Outer half of a toy robot's right foot. Positions are (back, up) from the floor under the ankle; depths are outward from the foot's middle plane, where the halves meet.

- Ankle (0, 48): the shin's eye, 10.25 mm across, lies 13 to 16 deep. The shin's tongue round it comes down through the deck, 20 mm before to 20 mm behind the ankle and out to 16.7 deep.
- Gear case: pegs 3 mm across and 3 long at (-18, 13.5) and (25, 32), from depth 14.5.
- Motor (-2.5, 19): its end cap is at depth 23; a rear bearing 6.1 mm across must stay free, and so must two terminals 6.6 mm before and behind its centre, out to 26 deep.
- Driven wheel: 28 mm across at (32, 14), 15.5 to 22 deep.
- Front rollers: 14 mm across, out to 12.8 deep, on a 2 mm pin 40 long at (-46, 7).
- Link pin: 3 mm, 10 long, centred, at (32, 44), in a link 4 mm thick.
- Steel plate: 48 x 13 x 3, centred at (-30.5, 6.7).
- Inner half: tapping screws 2.6 mm across and 8 long at (-59, 15.5) and (53, 14). Its tubes end 6 deep, each with a socket 1 mm deep for a boss 5.4 mm across.
- Heel guard: pushed on from behind. In this half a leg, out to 2.1 deep, snaps in at 44.6 back and 38 to 42.5 up, with a 0.75 mm barb outward. A hook 1.6 mm thick, 4.4 to 14.4 deep, has its underside at 45.4 up and a 0.75 mm barb downward at 38.5 back.

The foot may be 150 mm long. The ankle takes 40 N fore or aft. On a 10° slope the robot rocks back over its wheels and must be caught. 100,000 a year.

Everything this half holds but the heel guard lies along one direction, square to the middle plane. An ABS shell drawn that way, with 1.6 mm walls, forms each seat without slides.

A hollow journal, 10 mm across, carries the ankle. The gear case hangs on two peg sockets, and a ring bears on the motor's end cap with 0.1 mm of play, open in the middle for the bearing. A pedestal holds the end of the roller pin, and a closed pocket holds one end of the steel plate, so neither needs a fastener. Two cored bosses take the screws from the inner half. Only the heel guard comes from behind; its slots are open at the middle plane, so they need no slides either.

The sole stands 2 mm off the floor, with openings for wheels and rollers. Under the heel a lip comes down to 0.6 mm, 53 to 57 mm behind the ankle. That is over 20 mm behind the wheels' axle, so the robot tips less than 2° before it is caught.

CAD program (FreeCAD, mm):

```python
"""Right foot outer, drawn as the left one and mirrored about the robot's middle, x = 0.
The foot's middle plane then lies at x = -45, and outward is towards -x; y runs back from the ankle, z up from the floor."""

import math
import FreeCAD as App
import Part
from FreeCAD import Vector

WALL = 1.6
RIB = 1.1
DRAFT = 1.5  # the shell's flat ends
PIN_DRAFT = 0.6  # bosses, wells and ribs
ROUND = 99  # a blend that takes all the room between two corners
SCREW_D, PILOT_D = 2.6, 2.1
BOSS_D, SPIGOT = 5.4, 1  # each boss enters its tube, which locates the halves
LINK_PIN_D = 3
PIN_BOSS_D = 6
ANKLE = (0, 48)
LEG_X = 45
FOOT_PIN = (32, 44)
OUTWARD = Vector(1, 0, 0)  # square to the parting plane, x = LEG_X


def spans(corners, blends):
    """A run of corners as straights and rounded turns, each a list of places along the run."""
    lengths = [(b - a).Length for a, b in zip(corners, corners[1:])]
    blends = [0, *blends, 0]
    out = []
    for k, length in enumerate(lengths):
        a, b = blends[k] / length, blends[k + 1] / length
        if a + b > 0.85:
            a = a if a < min(b, 0.5) else 1 - b if b < 0.5 else 0.5
            b = 1 - a
        if a:
            out[-1].append(k + a)
        if a + b < 0.999:
            out.append([k + a, k + 1 - b])
        if b:
            out.append([k + 1 - b, k + 1])
    return out


def sunk(net, inset, ends):
    """The net moved inward by inset; its edges stay on the parting plane, its first and last rows flat."""
    def normals(i, j):
        along = [net[k + 1][j] - net[k][j] for k in (i - 1, i) if 0 <= k < len(net) - 1]
        across = [net[i][k + 1] - net[i][k] for k in (j - 1, j) if 0 <= k < len(net[0]) - 1]
        return [a.cross(b).normalize() for a in along for b in across]

    inward = -math.copysign(1, sum(n.dot(OUTWARD) for j in range(len(net[0])) for n in normals(len(net) // 2, j)))
    out = [[None] * len(row) for row in net]
    for i, row in enumerate(net):
        for j, point in enumerate(row):
            faces = [n * inward for n in normals(i, j)]
            mean = sum(faces, Vector()).normalize()
            rules = [(n, inset, 1) for n in faces]
            rules += [(e, inset * mean.dot(e), 0.1) for e in (Vector(1, 0, 0), Vector(0, 1, 0), Vector(0, 0, 1))]
            on_seam, on_end = j in (0, len(row) - 1), i in (0, len(net) - 1)
            end = ends[1 if i > 0 else 0]
            if on_seam:
                rules.append((OUTWARD, 0, 100))
            if on_end:
                rules.append((end, inset, 100))
            a, b, c = [sum((n * (n[k] * weight) for n, _, weight in rules), Vector()) for k in range(3)]
            goal = sum((n * (far * weight) for n, far, weight in rules), Vector())
            size = a.dot(b.cross(c))
            move = Vector(goal.dot(b.cross(c)) / size, goal.dot(c.cross(a)) / size, goal.dot(a.cross(b)) / size)
            if on_seam:
                move = move - OUTWARD * move.dot(OUTWARD)
            if on_end:
                square = end - OUTWARD * end.dot(OUTWARD)
                move = move + square * ((inset - move.dot(end)) / square.dot(end))
            out[i][j] = point + move
    return out


def curve(points):
    if len(points) == 2:
        return Part.makeLine(*points)
    bezier = Part.BezierCurve()
    bezier.setPoles(points)
    return bezier.toShape()


def patch(points):
    surface = Part.BezierSurface()
    surface.increase(len(points) - 1, len(points[0]) - 1)
    for i, row in enumerate(points):
        for j, point in enumerate(row):
            surface.setPole(i + 1, j + 1, point)
    return surface.toShape()


def sculpt(rows, along, across, inset=0):
    """Half a body, lofted over rows of corners that run from the parting plane round to it again.
    along and across say how far the blends reach at the inner rows and corners; the flat ends lean in by the draft."""
    net = [[Vector(LEG_X + u, y, z) for u, y, z in row] for row in rows]
    ends = []
    for i, k in ((0, 1), (-1, -2)):
        square = OUTWARD.cross(net[i][-1] - net[i][0]).normalize()
        square = square * math.copysign(1, square.dot(net[k][0] + net[k][-1] - net[i][0] - net[i][-1]))
        end = (square - OUTWARD * slope(DRAFT)).normalize()
        ends.append(end)
        square = square - OUTWARD * square.dot(OUTWARD)
        start = net[i][0]
        net[i] = [p - square * ((p - start).dot(end) / square.dot(end)) for p in net[i]]
    down = spans([row[0] for row in net], along)
    round_about = spans(net[len(net) // 2], across)
    if inset:
        net = sunk(net, inset, ends)

    def at(s, t):
        i, j = min(int(s), len(net) - 2), min(int(t), len(net[0]) - 2)
        low, high = [row[j] + (row[j + 1] - row[j]) * (t - j) for row in net[i:i + 2]]
        return low + (high - low) * (s - i)

    last, right = len(net) - 1, len(net[0]) - 1
    faces = [patch([[at(s, t) for t in b] for s in a]) for a in down for b in round_about]
    for s in (0, last):
        rim = [curve([at(s, t) for t in b]) for b in round_about]
        faces.append(Part.Face(Part.Wire([*rim, curve([at(s, right), at(s, 0)])])))
    seam = [curve([at(0, 0), at(0, right)])]
    seam += [curve([at(s, right) for s in a]) for a in down]
    seam.append(curve([at(last, right), at(last, 0)]))
    seam += [curve([at(s, 0) for s in reversed(a)]) for a in reversed(down)]
    faces.append(Part.Face(Part.Wire(seam)))
    return Part.Solid(Part.Shell(faces))


def slope(angle):
    return math.tan(math.radians(angle))


def turned(point, *profile):
    """A body of revolution about a line along x through point (y, z). The profile lists (diameter, place) from end to end; a last diameter of 0 ends it in a dome."""
    def at(d, place):
        return Vector(place, *point) + Vector(0, 0.6, 0.8) * (d / 2)

    corners = [at(0, profile[0][1]), *(at(*p) for p in profile if p[0]), at(0, profile[-1][1])]
    edges = [Part.makeLine(a, b) for a, b in zip(corners, corners[1:] + corners[:1])]
    if not profile[-1][0]:
        (d, foot), (_, top) = profile[-2:]
        chord = math.hypot(d / 2, top - foot)
        middle = at(chord, top - chord / 2 * math.tan(math.atan2(top - foot, d / 2) / 2))
        edges[-2] = Part.Arc(corners[-2], middle, corners[-1]).toShape()
    return Part.Face(Part.Wire(edges)).revolve(Vector(0, *point), Vector(1, 0, 0), 360)


def post(point, d, tip, root, draft=PIN_DRAFT):
    """A boss or core pin: d across at its tip, growing towards its root."""
    return turned(point, (d, tip), (d + 2 * abs(root - tip) * slope(draft), root))


def prism(corners, tip, root, draft, grow=0):
    """A drafted extrusion along x: the corners (y, z), moved out by grow, at its tip; it widens towards its root.
    A corner's third number is its own radius."""
    points = [Vector(0, *c[:2]) for c in corners]
    turn = math.copysign(1, sum(a.cross(b).x for a, b in zip(points, points[1:] + points[:1])))

    def outline(at, out):
        turns = []
        for k, point in enumerate(points):
            u = (point - points[k - 1]).normalize()
            v = (points[(k + 1) % len(points)] - point).normalize()
            half = math.atan2(u.cross(v).x, u.dot(v)) / 2
            mean = (u + v).normalize()
            normal = Vector(0, mean.z, -mean.y) * turn
            corner = point + normal * (out / math.cos(half)) + Vector(at, 0, 0)
            if len(corners[k]) > 2:
                r = max(corners[k][2] + out * math.copysign(1, half * turn), 0.2)
                reach = r * abs(math.tan(half))
                crown = corner + (v - u).normalize() * (r * (1 / math.cos(half) - 1))
                turns.append([corner - u * reach, crown, corner + v * reach])
            else:
                turns.append([corner])
        edges = []
        for a, b in zip(turns, turns[1:] + turns[:1]):
            if len(a) > 1:
                edges.append(Part.Arc(*a).toShape())
            edges.append(Part.makeLine(a[-1], b[0]))
        return Part.Wire(edges)

    return Part.makeLoft([outline(tip, grow), outline(root, grow + abs(root - tip) * slope(draft))], True, True)


def oblong(u0, u1, v0, v1):
    return [(u0, v0), (u1, v0), (u1, v1), (u0, v1)]


def ring(point, d, bore, tip, root, draft=1):
    """A hollow boss, drafted inside and outside."""
    return post(point, d, tip, root, draft).cut(turned(point, (bore, tip), (bore - 2 * abs(root - tip) * slope(draft), root)))


def seat(point, d, pin, tip, depth, root):
    """A boss with a straight, chamfered seat for a pin; a thinner core runs on below it."""
    bore = [(pin + 0.6, tip), (pin, tip + 0.3), (pin, tip + depth), (pin - 0.5, tip + depth),
            (pin - 0.5 - 2 * (root - tip - depth) * slope(PIN_DRAFT), root)]
    return post(point, d, tip, root).cut(turned(point, *bore))


def pilot_boss(point, tip, root):
    """A boss for a tapping screw, cored down to its root."""
    bore = [(SCREW_D + 0.1, tip), (PILOT_D, tip + 0.4), (PILOT_D - 2 * (root - tip) * slope(PIN_DRAFT), root)]
    return post(point, BOSS_D, tip, root).cut(turned(point, *bore))


DC_MOTOR_BODY = 25
DC_MOTOR_BOSS = 6.1
RING_D = 21


def ringed_boss(point, root, face, d_root, d_face, inset):
    """A joint's boss along x, with a ring groove and a low dome on its face."""
    profile = [(d_root - 2 * inset, root), (d_face + 3 - 2 * inset, face - (2 + 0.5 * inset)), (d_face - 1.2 * inset, face - inset)]
    groove = [(RING_D, face), (RING_D - 0.4, face - 0.4), (RING_D - 4.6, face - 0.4), (RING_D - 5.4, face), (0, face + 0.8)]
    return turned(point, *profile, *([] if inset else groove))


ANKLE_HALF, ANKLE_ROOT, ANKLE_D = 33, 17, 32
DECK_Z = 50.5
FOOT = [[(0, -55, 2), (21, -54, 2), (25, -42, 2), (27.5, -22, 2), (28.5, 0, 2), (27.5, 38, 2), (19, 56, 2), (0, 58, 2)],
        [(0, -72, 12.5), (21, -69.5, 12), (27, -52, 8), (32, -26, 6), (33.7, 0, 6), (33, 41, 7), (22.5, 61, 9), (0, 63.5, 9)],
        [(0, -74.5, 16.5), (21, -71.5, 16.5), (26.5, -53, 16.5), (31.5, -26, 16.5), (33.2, 0, 17), (32.5, 38, 19), (21.5, 55.5, 28), (0, 57.5, 29)],
        [(0, -72.3, 17.5), (19.5, -69.3, 17.5), (24.7, -52, 17.5), (29.5, -26, 17.5), (30.8, 0, 18), (29.5, 37, 20), (19, 52, 29), (0, 54, 30)],
        [(0, -70, 26.5), (18, -67, 25), (23, -50, 29.5), (27, -26, 37), (28, 0, 40), (26, 33, 41), (17, 48, 39), (0, 50, 39)],
        [(0, -26.5, DECK_Z), (14, -26, DECK_Z), (20, -24, DECK_Z), (22.3, -13, DECK_Z), (22.5, 4, DECK_Z), (21.5, 28, DECK_Z), (14, 39.5, DECK_Z), (0, 41, DECK_Z)]]


def foot_loft(inset=0):
    return sculpt(FOOT, [1.5, 0.8, 0, 1.5], [ROUND] * 6, inset)


def foot_body(inset=0):
    return foot_loft(inset).fuse(ringed_boss(ANKLE, LEG_X + ANKLE_ROOT, LEG_X + ANKLE_HALF, ANKLE_D, 23.5, inset))


MODULE = 0.5
PINION_TEETH = 10
SPUR_TEETH = 36
WHEEL_D = 28
WHEEL_X = 15.5
WHEEL_WIDE = 6.5
AXLE, GEAR_RISE = (32, WHEEL_D / 2), 5
GEAR_STEP = MODULE * (PINION_TEETH + SPUR_TEETH) / 2
SECOND_GEAR = (AXLE[0] - GEAR_STEP, AXLE[1] + GEAR_RISE)
FIRST_GEAR = (SECOND_GEAR[0] - GEAR_STEP, SECOND_GEAR[1])
MOTOR = (FIRST_GEAR[0] - GEAR_STEP, FIRST_GEAR[1])
MOTOR_X = 2
CASE_HALF = 14.5
CASE_PEGS = [(-18, 13.5), (25, 32)]
PEG_D = 3
IDLER_D, IDLER_WIDE, IDLER_AXLE_D, IDLER_AXLE_LONG = 14, 12.7, 2, 40
IDLER = (-46, IDLER_D / 2)
BALLAST_Y, BALLAST_Z, BALLAST = -30.5, 5.2, (48, 13, 3)
FOOT_SCREWS = [((-59, 15.5), LEG_X + 6), ((53, 14), LEG_X + 6)]
JOURNAL_D, JOURNAL_X = 10, 13  # the ankle's pivot
LINK_HALF = 2  # half the lower link's thickness
TOE_BAND = [(-58, 18.7), (-22, 18.7), (-44.5, 31), (-46.5, 44), (-66, 36), (-63, 25)]
HEEL_TAIL = [(2, 19.5), (28.8, 21.7), (28.8, 24.2), (2, 21.9)]  # a rib that carries the heel guard's edge on along the foot
HEEL_SKID = [[(0, 53, 0.6), (14, 53.3, 0.6), (8, 56.2, 0.6), (0, 57.5, 0.6)],
             [(0, 49.5, 3), (17.5, 50, 3), (12, 56, 3), (0, 58.2, 3)]]  # a lip under the heel catches the robot when it rocks back on its wheels: rows of (half width, y, z)
HEEL_CATCH = (44.6, 38, 42.5, 1)
CATCH_HALF = 2.1
BARB = 0.75
HEEL_HOOK_X, HEEL_HOOK_Y, HEEL_HOOK_Z = (4.4, 14.4), 38.5, 45.4  # two broad hooks under the deck take a pull on the guard's rim


def catch_slot(y, z0, z1, out):
    return prism(oblong(y + out * 0.4, y + out * 10, z0, z1), LEG_X + CATCH_HALF + BARB + 0.1, LEG_X - 1, 1)


def catch_ledge(y, z0, z1, out):
    """An angle: the ledge itself, and a rib that ties it to the wall."""
    face, back, wall = [y + out * u for u in (0.15, 0.15 + WALL, 10)]
    angle = [(face, z0), (back, z0), (back, z1 + 0.6), (wall, z1 + 0.6), (wall, z1 + 0.6 + RIB), (face, z1 + 0.6 + RIB)]
    return prism(angle, LEG_X + CATCH_HALF + 0.03, LEG_X + 30, PIN_DRAFT)


def heel_slot():
    return prism(oblong(HEEL_HOOK_Y - 1, 50, HEEL_HOOK_Z - 0.1, HEEL_HOOK_Z + WALL + BARB), LEG_X + HEEL_HOOK_X[1] + 0.25, LEG_X - 1, PIN_DRAFT)


def heel_sill():
    return prism(oblong(HEEL_HOOK_Y + 0.2, 50, HEEL_HOOK_Z - WALL, HEEL_HOOK_Z), LEG_X, LEG_X + 30, PIN_DRAFT).cut(heel_slot())


def foot_openings():
    def notch(y0, y1, z0, z1, half):
        return prism(oblong(y0, y1, z0, z1), LEG_X + half, LEG_X - 1, 1)
    return [notch(-21.5, 21.5, 44, 67, ANKLE_ROOT), notch(AXLE[0] - 11.5, AXLE[0] + 11.5, -2, 6, WHEEL_X + WHEEL_WIDE + 0.8),
            notch(IDLER[0] - 7.5, IDLER[0] + 7.5, -2, 8, IDLER_WIDE + 0.3), catch_slot(*HEEL_CATCH), heel_slot()]


def foot_core():
    """All on the hollow side of the half shell's mid-wall, with the openings in its rim. Bosses and ribs end here."""
    return foot_body(WALL / 2).fuse(foot_openings())


def foot_shell():
    def x(u):
        return LEG_X + u

    far = x(40)
    plate = oblong(BALLAST_Y - BALLAST[1] / 2, BALLAST_Y + BALLAST[1] / 2, BALLAST_Z, BALLAST_Z + BALLAST[2])
    pedestal = [(IDLER[0] - 2.3, -2), (IDLER[0] + 2.3, -2), (IDLER[0] + 2.3, IDLER[1] + 2.3, 2), (IDLER[0] - 2.3, IDLER[1] + 2.3, 2)]

    shell = foot_body()
    for outline, high in ((TOE_BAND, 1.2), (HEEL_TAIL, 1.8)):
        shell = shell.fuse(foot_loft(-high).common(prism(outline, far, x(-1), 0.8, grow=-0.3)))
    shell = shell.fuse(sculpt(HEEL_SKID, [], [1, ROUND]))
    shell = shell.cut([foot_body(WALL), *foot_openings()])

    journal = turned(ANKLE, (JOURNAL_D - 0.8, x(JOURNAL_X)), (JOURNAL_D, x(JOURNAL_X + 0.4)), (JOURNAL_D + 0.1, x(ANKLE_ROOT)), (JOURNAL_D + 0.9, far))
    idler_axle = turned(IDLER, (IDLER_AXLE_D + 0.5, x(0)), (IDLER_AXLE_D + 0.02, x(IDLER_AXLE_LONG / 2 + 0.2)))
    tray = prism([(y, z if z > BALLAST_Z else 0) for y, z in plate], x(17), far, PIN_DRAFT, grow=RIB + 0.25)
    features = [
        *(pilot_boss(point, meet - SPIGOT, meet + 60) for point, meet in FOOT_SCREWS),
        journal.cut(post(ANKLE, 6.8, far, x(0))),
        seat(FOOT_PIN, PIN_BOSS_D, LINK_PIN_D + 0.05, x(LINK_HALF + 0.2), 3, far),
        *(seat(peg, BOSS_D, PEG_D + 0.1, x(CASE_HALF + 0.05), 3.2, far) for peg in CASE_PEGS),
        ring(MOTOR, DC_MOTOR_BOSS + 4, DC_MOTOR_BOSS + 1.2, x(DC_MOTOR_BODY - MOTOR_X + 0.1), far),  # bears on the end cap, clear of the rear bearing and the shaft
        prism(pedestal, x(IDLER_WIDE + 0.3), far, PIN_DRAFT).cut(idler_axle),
        tray.cut(prism(plate, x(BALLAST[0] / 2 + 0.1), x(16), PIN_DRAFT, grow=0.05)).cut(prism(plate, far, x(16), PIN_DRAFT, grow=-0.7)),
        catch_ledge(*HEEL_CATCH), heel_sill()]
    core = foot_core()
    solids = [solid for feature in features for solid in feature.common(core).Solids]
    return shell.fuse(solids).removeSplitter()


part = foot_shell()

result = part.mirror(Vector(0, 0, 0), Vector(1, 0, 0))
Part.show(result)
```
